Needed: the seal under a domed cast cover on the side of a robot's shoulder. All positions are in mm from the shoulder axis, x to the rear and z up.

- Both joint faces share one outline, drawn taut round circles: radius 122 at (0, 0), 40 at (102, -216), 12 at (374, -246) and 12 at (374, -130). It then curves inward with radius 158 about (315, 40).
- M6 screws at radius 111 and angles 62, 107, 152 and 197°, and at (-48, -109), (12, -168), (78, -238), (377, -244), (377, -188), (377, -132), (272, -121) and (174, -47).
- Keep open: a 147 mm round cable way on the axis; a window from x = 250 to 326, z = -226 to -158; and a clamp from x = 212 to 232, z = -228 to -152.
- Joint gap 1 mm, coolant outside, IP67.
- 200 pieces a year.

A cast cover is stiff enough to squeeze solid rubber, so this is a flat frame of 1 mm nitrile, which resists coolant and oil.

The outer edge follows the joint exactly. The window is one large opening, also drawn round circles: radius 97 near the shoulder axis, 26 at the lower front, 13 at the two rear corners, and a hollow of radius 194. It clears the round cable way, the rectangular window and the clamp together, so no narrow strip of rubber hangs between them where the harness could drag it.

Twelve holes of 6.3 mm take the M6 screws, which keep the frame in place. A laser cuts it from sheet; the curved outline costs no tool.

The part in CadQuery (millimetres):

```python
"""Cheek gasket, drawn flat: x and y here are the brief's x and z, and the shoulder axis stands at (-150, 600)."""

import math
import cadquery as cq


def polar(r, angle):
    return r * math.cos(math.radians(angle)), r * math.sin(math.radians(angle))


def shrunk(circles, by):
    return [(u, v, r - by) for u, v, r in circles]


GASKET = 1

SHOULDER_X, SHOULDER_Z = -150, 600
CHEEK = [(SHOULDER_X, SHOULDER_Z, 122), (-48, 384, 40), (224, 354, 12), (224, 470, 12), (165, 640, -158)]
CHEEK_DOME = [(-145, 604, 111), (-24, 390, 40), (188, 375, 27), (188, 432, 27), (165, 642, -180)]
BOLT_D = 6
CHEEK_COVER_BOLTS = ([(SHOULDER_X + u, SHOULDER_Z + v) for u, v in (polar(111, a) for a in (62, 107, 152, 197))]
                     + [(-198, 491), (-138, 432), (-72, 362), (227, 356), (227, 412), (227, 468), (122, 479), (24, 553)])


def belt(circles):
    """A sketch drawn taut, anticlockwise, round circles (u, v, radius); a negative radius is a hollow."""
    normals = [math.atan2(b[1] - a[1], b[0] - a[0]) - math.acos((a[2] - b[2]) / math.dist(a[:2], b[:2])) for a, b in zip(circles, circles[1:] + circles[:1])]
    arcs = []
    for (u, v, r), start, stop in zip(circles, normals[-1:] + normals[:-1], normals):
        sweep = (stop - start) % math.tau - (math.tau if r < 0 else 0)
        arcs.append([(u + r * math.cos(start + sweep * k / 2), v + r * math.sin(start + sweep * k / 2)) for k in range(3)])

    sketch = cq.Workplane("XY").moveTo(*arcs[0][0]).threePointArc(*arcs[0][1:])
    for start, middle, end in arcs[1:]:
        sketch = sketch.lineTo(*start).threePointArc(middle, end)
    return sketch.close()


window = belt(shrunk(CHEEK_DOME, 14)).extrude(GASKET)

result = (
    belt(CHEEK)
    .extrude(GASKET)
    .cut(window)
    .pushPoints(CHEEK_COVER_BOLTS)
    .circle((BOLT_D + 0.3) / 2)
    .cutThruAll()
)
```
